- The middle of a robot's rear upright, a lever with its lower pin at 0 and its upper pin at 1,440 mm.
- Fork plates are welded to its sides, with 120 mm between them: the lower pair reaches up to 490 mm, the upper pair down to 1,200.
- A link turns between the lower forks about a pin at 240 mm; its head has a radius of 52. Its body is 66 mm wide and points to the front; it swings up to within 36° of the upright if the arm overruns.
- The forearm hangs on the upper pin, in front. It folds down to within 25° of the upright if the arm overruns, and its underside lies 52 mm from its own centre line.
- Load: about 5 kN at the upper pin, across the upright, in an overrun.
- Two conduit clips on the back, 640 and 1,180 mm up, each held by one M4 screw 28 mm to the right of the middle, seen from behind.
- 150 a year.

Between the forks the tube bends alone, worst at 490 mm: 5 kN × 0.95 m = 4.75 kN m. A box section of 120 by 60 mm with 4 mm walls has a section modulus of about 27,000 mm³, so it sees some 176 MPa. That suits S355. The 120 mm side fits straight between the fork plates, and the 60 mm depth keeps the upright slim.

It starts at 350 mm, 58 mm above the link's head. With the link swung up to 36°, the tube's lower front corner clears the link's body by about 8 mm, so the tube can't start much lower.

The top is the tight spot. The saw cuts it at 45°, so that it ends at 1,240 mm in front and 1,300 at the back. With the forearm folded to 25°, the front corner clears its underside by about 5 mm. A square end at 1,300 would hit it. The long back still gives the upper forks 100 mm to weld to.

The clip holes are tapped M4 in the wall, which gives more than five turns.

The model, in CadQuery:

```python
"""Rear tube. It lies along x, which runs up the upright from the lower pin; y points to the front."""

from math import radians, tan
import cadquery as cq

RATIO = 6
AB = 240
DE = (RATIO - 1) * AB
FORK_IN = 60
TUBE_WALL = 4
TUBE_R = 8
REAR_DEPTH = 60
REAR_TUBE = (AB + 110, AB + DE - 170)
TUBE_MITRE = 45
REAR_CLIPS = (640, 1180)
CLIP_TAB = 28


def rounded_bar(start, length, w, h, r):
    """A bar along x with rounded long edges."""
    return cq.Workplane("YZ", origin=(start, 0, 0)).rect(w, h).extrude(length).edges("|X").fillet(r)


def box_tube(start, length, w, h, wall, r):
    inside = rounded_bar(start, length, w - 2 * wall, h - 2 * wall, r - wall)
    return rounded_bar(start, length, w, h, r).cut(inside)


depth = REAR_DEPTH
start, end = REAR_TUBE

slope = depth * tan(radians(TUBE_MITRE))
mitre = (
    cq.Workplane("XY")
    .polyline([
        (end + slope, -depth),
        (end + slope + 2 * depth, -depth),
        (end + slope + 2 * depth, depth),
        (end - slope, depth),
    ])
    .close()
    .extrude(2 * FORK_IN, both=True)
)

result = (
    box_tube(start, end - start + depth, depth, 2 * FORK_IN, TUBE_WALL, TUBE_R)
    .cut(mitre)
    .copyWorkplane(cq.Workplane("XZ", origin=(0, -depth / 2, 0)))
    .pushPoints([(x, -CLIP_TAB) for x in REAR_CLIPS])
    .hole(4, TUBE_WALL)
)
```
